In the brake of a robot's wrist joint, a stainless star wheel is squeezed between two rings that turn with the motor shaft, so that it slips at about 0.3 N m when a pin catches it at up to 3,000 rpm. We want those rings, thirty a year. The shaft is 15.96 mm across here, with a 17 mm shoulder below, a 13 mm bore and a slot 3 mm wide right through its wall. A tube 12 mm across, which doesn't spin with the shaft, stands in the bore. Shoulder and circlip are 5.05 mm apart, and the star takes 2.5 mm of that, the squeezed disc spring 0.55 mm. The star's hub is 23 mm across; the pin's tip comes to 12.7 mm from the axis. No oil is allowed near the encoders.

Dry sliding on stainless steel calls for a metal that doesn't seize on it, so the rings are phosphor bronze, cut by laser from 1 mm sheet. Two of them fill what star and spring leave between shoulder and circlip.

The outside is 23 mm, like the star's hub, and stays 1.2 mm clear of the pin. The bore is 16.2 mm: loose enough to slide along the shaft under the spring, yet still caught by the shoulder.

A tab 2.2 mm wide reaches into the slot and makes the ring turn with the shaft, so that all slip happens on the star's faces. Each ring passes half the torque, 0.15 N m at about 7.4 mm, or 20 N; on 1.3 mm² of tab that is 16 MPa. The tab ends 6.7 mm from the axis, short of the bore, so it can't touch the tube inside. Tumbling takes off the burrs, which would upset the slip torque.

The part in CadQuery (millimetres):

```python
"""Small friction washer."""

import cadquery as cq

bearing = (17, 26, 5, 19.9)
shaft_bore = 13
clutch_d = 23
FRICTION_T = 1
TAB_W = 2.2
WASHER_PLAY = 0.2
seat_d = bearing[0] - 1

tab_x = (shaft_bore / 2 + WASHER_PLAY, seat_d / 2 + 1)

washer = (
    cq.Workplane("XY")
    .circle(clutch_d / 2)
    .circle((seat_d + WASHER_PLAY) / 2)
    .extrude(FRICTION_T)
)
tab = (
    cq.Workplane("XY")
    .center(sum(tab_x) / 2, 0)
    .rect(tab_x[1] - tab_x[0], TAB_W)
    .extrude(FRICTION_T)
)

result = washer.union(tab)
```
